Near the stern of a small boat, a cross wall has to tie the formed ASA hull together just where two thruster pockets rise into it.

Datum: centreline at ground level; y sideways, z up, in mm. The outer skin passes (32, 20), (105, 66), (146, 54), (249, 56) and (258, 165) on each side and is 3 thick, with about a millimetre of scatter. Each pocket is centred on y ±198, with its roof at z 78, 58 wide, and flanks at 72°. On the roof, inside the hull, lies a mounting strip 48 wide and 5 thick.

An electronics tray, 180 wide and 17 deep with its top at z 170, slides fore and aft through the wall and rests in it, with 15 N at 3 g. Buoyancy blocks are glued to both faces. Leads and bilge water must get past. Nothing is screwed to it. 150 a year.

With no screws to hold and foam stiffening both faces, 4 mm is enough. I laser-cut it from ABS, which bonds to the ASA hull.

The outline follows the hull with a 1.5 mm glue gap, set by four small feet, and steps round the pockets and their mounting strips with the same gap. That takes up the scatter of the formed skin.

The tray gets a window of 182 x 17.6 mm, 1 mm free on each side and 0.3 above and below, so it slides but doesn't rattle much. It rests on a strip 13.7 mm high above the central opening for the leads. Over a 170 mm span, 15 N in the middle bends that strip with 15 × 170 / 4 = 640 N·mm, about 5 MPa. The strip above the window is only 5.7 mm high and stays free over 182 mm even when the plate is glued in, so it needs care in handling and later whenever the tray is slid in or out.

Three R12 notches at the hull's low lines pass the bilge water.

The part in build123d (millimetres):

```python
"""Aft bulkhead."""

import math
from bisect import bisect
from functools import cache
from build123d import *

SIDES = (-1, 1)  # port, starboard
GLUE = 0.2
INSERT_HOLE = {3: 4, 4: 5.6, 5: 6.4, 6: 8}
WALL = 3
JOINT_Z = 182
HALF_BEAM, BEAM_X, SIDE_R = 259, 590, 1220
BAND_Z = 165
HULL_LINES = [  # x, then chine, sponson keel, tunnel crest, edge of the keel flat
    (0, (96, 150), (78, 146), (48, 160), (10, 158)),
    (74, (137, 118), (119, 110), (70, 118), (12, 92)),
    (150, (168, 107), (146, 79), (86, 98), (15, 54)),
    (250, (204, 99), (170, 56), (100, 80), (22, 29)),
    (370, (233, 87), (176, 49), (105, 69), (32, 20)),
    (500, (246, 72), (173, 50), (105, 66), (32, 20)),
    (640, (250, 62), (166, 53), (105, 66), (32, 20)),
    (800, (250, 58), (146, 55), (105, 66), (32, 20)),
    (1085, (249, 55), (146, 54), (105, 66), (32, 20))]
HULL_BLENDS = (3, 10, 7, 18, 7)
KEEL_Z = HULL_LINES[-1][4][1]
THRUSTER_AT = (910, 198, 38)
POCKET_ROOF, POCKET_HALF, POCKET_FLANK, POCKET_R, RAMP_X, RAMP = 40, 29, 72, 6, -48, 20.5
MOUNT_H = (20, 5, 16)
MOUNT_W = 48
BULKHEAD_X, BULKHEAD_T, BULKHEAD_TOP, LIMBER_D = (428, 780, 1014), (6, 6, 4), 176, 24  # the after one has no inserts, and foam on both faces
BULKHEAD_GAP, BULKHEAD_FOOT, BULKHEAD_FOOT_Y = 1.5, 24, 60  # the glue line takes up the scatter of the formed wall
BULKHEAD_SLOT, BULKHEAD_EYE = ((168, 143), (132, 36)), ((118, 98), 32)  # lightening holes: place, size
BATTERY_Y = 187
BATTERY_TRAY_Z = 92
TRAY_LIP = 17
TRAY_BOLT_Z = 16
BATTERY_TRAY_BOLTS = (-25, 25)
POWER_TRAY = (260, 180)
POWER_Z = 170
POWER_BOLTS = (-75, 75)
CONTROL_BOLTS = (-100, 0, 100)
CONTROL_Z = BULKHEAD_TOP + 6
UP = (Align.CENTER, Align.CENTER, Align.MIN)
CUT = Mode.SUBTRACT
HERE = [(0, 0)]


def tan(degrees):
    return math.tan(math.radians(degrees))


def at(places, points=HERE, z=0):
    """The points, at height z, of each of the places."""
    return [p * Pos(x, y, z) for p in (places if isinstance(places, list) else [places]) for x, y in points]


DUCTS = [Pos(THRUSTER_AT[0], s * THRUSTER_AT[1], THRUSTER_AT[2]) for s in SIDES]
MOUNTS = at(DUCTS, z=POCKET_ROOF + WALL)
BATTERY_BOLTS = [(s * BATTERY_Y + y, BATTERY_TRAY_Z + TRAY_BOLT_Z) for s in SIDES for y in BATTERY_TRAY_BOLTS]
BULKHEAD_BOLTS = [  # bulkhead, its aft (1) or fore (-1) face, holes
    (0, 1, BATTERY_BOLTS + [(y, CONTROL_Z - TRAY_BOLT_Z) for y in CONTROL_BOLTS]), (1, -1, BATTERY_BOLTS + [(y, POWER_Z - TRAY_BOLT_Z) for y in POWER_BOLTS])]
TRAY_FIXINGS = [(k, Pos(BULKHEAD_X[k] + BULKHEAD_T[k] * (way > 0), y, z) * Rot(0, 90 * way, 0)) for k, way, holes in BULKHEAD_BOLTS for y, z in holes]


def rounds(places, d, z0, z1, mode=Mode.ADD):
    with Locations(*places), Locations((0, 0, z0)):
        Cylinder(d / 2, z1 - z0, align=UP, mode=mode)


def bores(places, d, z0, z1):
    rounds(places, d, z0, z1, CUT)


def prism(plane, points, start, end, mode=Mode.ADD):
    with BuildSketch(plane.offset(start)) as outline:
        Polygon(*points, align=None)
    extrude(outline.sketch, end - start, dir=plane.z_dir, mode=mode)


def both_sides(half):
    return [*half, *((-y, z) for y, z in half[::-1])]


def half_beam(x):
    return HALF_BEAM - SIDE_R + math.sqrt(SIDE_R ** 2 - min(x - BEAM_X, 0) ** 2)


def faired(table, x):
    """Where each line of the table passes the station x, on a smooth curve through its rows."""
    xs = [row[0] for row in table]
    k = min(bisect(xs, x) - 1, len(xs) - 2)
    h = xs[k + 1] - xs[k]
    t, out = (x - xs[k]) / h, []
    for line in list(zip(*table))[1:]:
        p = [Vector(a, *b) for a, b in zip(xs, line)]
        steps = [b - a for a, b in zip(p, p[1:])]
        pairs = list(zip(steps[:1] + steps, steps + steps[-1:]))[k:k + 2]
        m0, m1 = (Vector(*((u / a.X * b.X + v / b.X * a.X) / (a.X + b.X) if u and v else 0 for u, v in zip(a, b))) * h for a, b in pairs)
        out.append(p[k] * ((1 + 2 * t) * (1 - t) ** 2) + m0 * (t * (1 - t) ** 2) + p[k + 1] * (t * t * (3 - 2 * t)) + m1 * (t * t * (t - 1)))
    return out


def blended(half, blends):
    """A whole frame from its starboard half, with the start and end of the blend beside each corner."""
    corners = half + [Vector(p.X, -p.Y, p.Z) for p in half[::-1] if p.Y > 0]
    blends = blends + blends[len(corners) - len(blends) - 3::-1]
    inner = [q for a, v, b, s in zip(corners, corners[1:], corners[2:], blends) for q in (v + (a - v).normalized() * s, v, v + (b - v).normalized() * s)]
    return [corners[0], *inner, corners[-1]]


@cache
def hull_frame(x):
    return blended([Vector(x, half_beam(x) + 0.5, JOINT_Z + 10), Vector(x, half_beam(x) - 0.8, BAND_Z), *faired(HULL_LINES, x)], HULL_BLENDS)[::-1]


def frame_points(frame, x, inset):
    """The frame at x, moved in by inset square to the skin."""
    here, out = frame(x), []
    for k, (p, q) in enumerate(zip(here, frame(x + 0.1))):
        run = (q - p) / 0.1
        a, b = (run.cross(here[j] - here[j - 1]).normalized() for j in (max(k, 1), min(k + 1, len(here) - 1)))
        shift = (a + b) * (inset / (1 + a.dot(b)))
        moved = p + shift - run * shift.X
        out.append(Vector(x, moved.Y, moved.Z))
    return out


def station(frame, x, inset):
    p = frame_points(frame, x, inset)
    skin = [e for k in range(0, len(p) - 2, 3) for e in (Edge.make_line(p[k], p[k + 1]), Edge.make_bezier(*p[k + 1:k + 4]))]
    return Wire([*skin, Edge.make_line(p[-2], p[-1]), Edge.make_line(p[-1], p[0])])


@cache
def thruster_pocket(inset):
    with BuildPart() as pocket:
        half, roof, x = POCKET_HALF + inset * tan(POCKET_FLANK / 2), POCKET_ROOF + inset, RAMP_X - inset * tan(RAMP / 2)
        prism(Plane.YZ, both_sides([(half + 30 / tan(POCKET_FLANK), roof - 30), (half, roof)]), -150, 180)
        split(bisect_by=Plane(Pos(x, 0, roof) * Rot(0, -RAMP, 0)), keep=Keep.BOTTOM)
        fillet([e for f in pocket.faces() if f.normal_at().Z > 0.9 for e in f.edges() if abs(e.center().Y) > 5], POCKET_R + inset)
    return pocket.part


k = 2

x, thick = BULKHEAD_X[k], BULKHEAD_T[k]
sponson = faired(HULL_LINES, x)[1]
with BuildPart() as wall:
    with BuildSketch(Plane.YZ.offset(x)):  # four short feet set the glue line
        with Locations(*((s * BULKHEAD_FOOT_Y, 0) for s in SIDES)):
            Rectangle(BULKHEAD_FOOT, BULKHEAD_TOP)
        with Locations((0, BULKHEAD_TOP)):
            Rectangle(3 * HALF_BEAM, BULKHEAD_FOOT)
    extrude(amount=thick)
    extrude(Face(station(hull_frame, x, WALL + GLUE / 2)), thick, dir=(1, 0, 0), mode=Mode.INTERSECT)
    extrude(Face(station(hull_frame, x, WALL + BULKHEAD_GAP)), thick, dir=(1, 0, 0))
    split(bisect_by=Plane.XY.offset(BULKHEAD_TOP), keep=Keep.BOTTOM)
    with BuildSketch(Plane.YZ.offset(x)):
        with Locations((0, KEEL_Z + WALL), *((s * sponson.Y, sponson.Z + WALL) for s in SIDES)):  # limber holes
            Circle(LIMBER_D / 2)
        with Locations(*both_sides(BULKHEAD_SLOT[:1])):
            SlotOverall(*BULKHEAD_SLOT[1])
        with Locations(*both_sides(BULKHEAD_EYE[:1])):
            Circle(BULKHEAD_EYE[1] / 2)
        with Locations((0, 100)):  # way for leads and air
            RectangleRounded(170, 78, 36)
        if k == 1:  # the power tray lies in this notch
            with Locations((0, BULKHEAD_TOP)):
                RectangleRounded(POWER_TRAY[1] + 4, 2 * (BULKHEAD_TOP - POWER_Z + 5), 3)
        if k == 2:  # and slides through this window
            with Locations((0, POWER_Z - TRAY_LIP / 2)):
                Rectangle(POWER_TRAY[1] + 2, TRAY_LIP + 0.6)
            with Locations(*((p.position.Y, p.position.Z) for p in MOUNTS)):
                Rectangle(MOUNT_W + 2 * BULKHEAD_GAP, 2 * (MOUNT_H[1] + BULKHEAD_GAP))
    extrude(amount=thick, mode=CUT)
    if k == 2:
        add([p * thruster_pocket(WALL + BULKHEAD_GAP) for p in DUCTS], mode=CUT)
    else:
        bores([p for j, p in TRAY_FIXINGS if j == k], INSERT_HOLE[4], -thick, 0)

result = wall.part
```
